We need the body that the hand holds on a caulking gun. Datum: the rod's axis and the barrel's flat steel back, 2 mm thick, to which it is welded within 32 mm radius.

- The 8 mm rod runs right through.
- A trigger 18.4 mm wide hangs on a rivet 41 mm back and 10 mm up: 6 mm shoulder at the left, 4 mm tail at the right. It pushes back with 1,320 N.
- The trigger's left wall shears nozzle tips up to 10 mm across, 50.5 mm back and 19.5 mm down.
- After 41 degrees its rear edge stands upright, 59.5 mm back and 9 to 25 mm down, and must stop there.
- A release plate's heel, 15 mm wide, bears inside the back, 77.5 mm behind the datum and 21 mm up, with 1,200 N. Its tab, 13 mm wide, comes out about 23 mm down and swings 5 mm forward.

Wet building sites. 200,000 a year.

One pressed channel of 1.5 mm S355, open to the front, gives both walls, the back and the weld flanges from a single blank. It is trimmed, pierced and tumbled, since the hand holds its edges, and is powder coated with the barrel.

The housing is 19 mm wide inside. That leaves the trigger 0.3 mm a side, so its edge shears close to the wall. The cutter hole is 11 mm.

Each wall takes half the rivet's load. The 4 mm tail bears with 660 / (4 x 1.5) = 110 MPa, well under yield. The holes are 6.3 mm at the left and 4.3 mm at the right, so the rivet's shoulder can seat on the right wall.

A lug lanced inward from the right wall stops the trigger; it costs a side cam in the tool. The back has an 8.5 mm rod hole and a 14 x 17 mm window, which lets the tab thread through and swing.

Below the housing the back widens from 22 to 25 mm and its corners grow to 10.5 mm radius, for the palm.

The model, in FreeCAD:

```python
"""Handle."""

import math
import FreeCAD as App
import Part
from FreeCAD import Vector

AXIS_HEIGHT = 150
RUN_OUT = 15  # how far a press form runs on past the trimmed edge
HANDLE_T, HANDLE_WIDTH, BACK_X = 1.5, 22, 79
HOUSING_TOP, HOUSING_BOTTOM, HOUSING_CORNER = 27, -27, 3.5
SQUARE_TO, ROUND_FROM = -34, -60  # between these the back widens and changes from square to round
GRIP_WIDTH, GRIP_CORNER, GRIP_R, GRIP_SWEEP = 25, 10.5, 350, 18
TOP_EDGE, TOP_BLEND = [(0, 23), (18, HOUSING_TOP), (66, HOUSING_TOP), (80, 23)], 20
GRIP_EDGE = [(22, HOUSING_BOTTOM), (30, -27.5), (38, -30.5), (49, -44), (53, -60), (61, -99), (67.5, -126), (74.5, -140), (82, -146.5), (91, -AXIS_HEIGHT)]
CUTTER_X, CUTTER_Z, CUTTER_D = 50.5, -19.5, 11
FLANGE_R, FLANGE_SPAN, FLANGE_BEND = 32, 56, 2.25  # weld flanges
WINDOW_Z, WINDOW_WIDTH, WINDOW_HEIGHT, WINDOW_CORNER = -23.5, 14, 17, 1
LUG_X, LUG_Z, LUG_LENGTH, LUG_BEND = 59.6, -25, 8, 2.25  # in the right wall: stops the trigger before the fingers meet the grip
PIVOT_X = 41
PIVOT_Z = 10
HOOK_X = 110
GUIDE_HOLE = 8.5
RIVET_HOLE = 6.3
TAIL_HOLE = 4.3


def quarter(start, centre, end):
    """A quarter circle from start to end."""
    radius = start.distanceToPoint(centre)
    out = (start - centre) + (end - centre)
    mid = centre + out * (radius / out.Length)
    return Part.Arc(start, mid, end).toShape()


def lance(piece, root, width, thickness, bend):
    """Cuts a tab free above its root, and bends it inward by a right angle."""
    mid = bend + thickness / 2
    inner, outer = bend, bend + thickness
    length = mid * math.pi / 2
    corner = root - Vector(width / 2, thickness / 2, 0)
    slot = Part.makeBox(width, thickness, length, corner)

    centre = root + Vector(-width / 2, -mid, 0)
    a = centre + Vector(0, outer, 0)
    b = centre + Vector(0, 0, outer)
    c = centre + Vector(0, 0, inner)
    d = centre + Vector(0, inner, 0)
    profile = Part.Wire([quarter(a, centre, b), Part.makeLine(b, c), quarter(c, centre, d), Part.makeLine(d, a)])
    curl = Part.Face(profile).extrude(Vector(width, 0, 0))
    return piece.cut(slot).fuse(curl)


def section(z, width, corner, inset):
    """The channel's outline at height z, with rounded corners at the back."""
    back, side, r = BACK_X - inset, width / 2 - inset, corner - inset
    a = Vector(-RUN_OUT, -side, z)
    b = Vector(back - r, -side, z)
    c = Vector(back, -side + r, z)
    d = Vector(back, side - r, z)
    e = Vector(back - r, side, z)
    f = Vector(-RUN_OUT, side, z)
    return Part.Wire([
        Part.makeLine(a, b),
        quarter(b, Vector(back - r, -side + r, z), c),
        Part.makeLine(c, d),
        quarter(d, Vector(back - r, side - r, z), e),
        Part.makeLine(e, f),
        Part.makeLine(f, a),
    ])


def channel(inset):
    """The housing, the blend below it and the curved grip."""
    square = section(SQUARE_TO, HANDLE_WIDTH, HOUSING_CORNER, inset)
    rounded = section(ROUND_FROM, GRIP_WIDTH, GRIP_CORNER, inset)
    housing = Part.Face(square).extrude(Vector(0, 0, HOUSING_TOP + RUN_OUT - SQUARE_TO))

    # the back of the blend is a true plane, flush with the housing
    back = BACK_X - inset
    low, high = GRIP_WIDTH / 2 - GRIP_CORNER, HANDLE_WIDTH / 2 - HOUSING_CORNER
    flat = Part.Face(Part.makePolygon([
        Vector(back, -low, ROUND_FROM),
        Vector(back, low, ROUND_FROM),
        Vector(back, high, SQUARE_TO),
        Vector(back, -high, SQUARE_TO),
        Vector(back, -low, ROUND_FROM),
    ]))
    loft = Part.makeLoft([rounded, square], True, True)
    faces = [face for face in loft.Faces if face.BoundBox.XMin < back - 0.1]
    blend = Part.makeSolid(Part.Shell(faces + [flat]))

    grip = Part.Face(rounded).revolve(Vector(BACK_X + GRIP_R, 0, ROUND_FROM), Vector(0, -1, 0), GRIP_SWEEP)
    return housing.fuse(blend).fuse(grip)


def handle_form(inset):
    face = HANDLE_T - inset
    side = HANDLE_WIDTH / 2 - inset
    end = FLANGE_SPAN / 2 + RUN_OUT
    r = FLANGE_BEND + inset
    z = HOUSING_BOTTOM - RUN_OUT
    points = [
        Vector(-RUN_OUT, -end, z),
        Vector(face, -end, z),
        Vector(face, -side - r, z),
        Vector(face + r, -side, z),
        Vector(RUN_OUT, -side, z),
        Vector(RUN_OUT, side, z),
        Vector(face + r, side, z),
        Vector(face, side + r, z),
        Vector(face, end, z),
        Vector(-RUN_OUT, end, z),
    ]
    edges = [Part.makeLine(p, q) for p, q in zip(points, points[1:] + points[:1])]
    edges[2] = quarter(points[2], Vector(face + r, -side - r, z), points[3])
    edges[6] = quarter(points[6], Vector(face + r, side + r, z), points[7])
    flanges = Part.Face(Part.Wire(edges)).extrude(Vector(0, 0, HOUSING_TOP - HOUSING_BOTTOM + 2 * RUN_OUT))
    return channel(inset).fuse(flanges).removeSplitter()


def handle_outline():
    y = -FLANGE_SPAN / 2
    grip_edge = Part.BSplineCurve()
    grip_edge.interpolate([Vector(x, y, z) for x, z in GRIP_EDGE])
    corners = [GRIP_EDGE[-1], (HOOK_X, -AXIS_HEIGHT), (HOOK_X, 0)] + TOP_EDGE[::-1] + [(0, HOUSING_BOTTOM), GRIP_EDGE[0]]
    lines = Part.makePolygon([Vector(x, y, z) for x, z in corners])
    profile = Part.Wire([grip_edge.toShape()] + lines.Edges)
    outline = Part.Face(profile).extrude(Vector(0, FLANGE_SPAN, 0))
    top = [
        edge for edge in outline.Edges
        if edge.BoundBox.ZMin > HOUSING_TOP - 0.01 and edge.BoundBox.XLength < 0.01
    ]
    return outline.makeFillet(TOP_BLEND, top)


def plain_handle():
    handle = handle_form(0).cut(handle_form(HANDLE_T)).common(handle_outline())

    along_x = Vector(1, 0, 0)
    left, right = Vector(0, -1, 0), Vector(0, 1, 0)

    # the flanges stay within the barrel's flat back
    trim = Part.makeCylinder(FLANGE_R + RUN_OUT, HANDLE_T + FLANGE_BEND, Vector(0, 0, 0), along_x).cut(
        Part.makeCylinder(FLANGE_R, HANDLE_T + FLANGE_BEND, Vector(0, 0, 0), along_x)
    )

    guide = Part.makeCylinder(GUIDE_HOLE / 2, HOUSING_CORNER, Vector(BACK_X - HOUSING_CORNER, 0, 0), along_x)
    window = Part.makeBox(
        HOUSING_CORNER, WINDOW_WIDTH, WINDOW_HEIGHT,
        Vector(BACK_X - HOUSING_CORNER, -WINDOW_WIDTH / 2, WINDOW_Z - WINDOW_HEIGHT / 2),
    )
    window = window.makeFillet(WINDOW_CORNER, [edge for edge in window.Edges if edge.BoundBox.XLength > 0.1])

    # left wall
    pivot = Vector(PIVOT_X, 0, PIVOT_Z)
    rivet = Part.makeCylinder(RIVET_HOLE / 2, HANDLE_WIDTH, pivot, left)
    cutter = Part.makeCylinder(CUTTER_D / 2, HANDLE_WIDTH, Vector(CUTTER_X, 0, CUTTER_Z), left)

    # right wall
    tail = Part.makeCylinder(TAIL_HOLE / 2, HANDLE_WIDTH, pivot, right)

    return handle.cut(trim).cut(guide).cut(window).cut(rivet).cut(cutter).cut(tail)


root = Vector(LUG_X + LUG_LENGTH / 2, (HANDLE_WIDTH - HANDLE_T) / 2, LUG_Z)

result = lance(plain_handle(), root, LUG_LENGTH, HANDLE_T, LUG_BEND).removeSplitter()
Part.show(result)
```
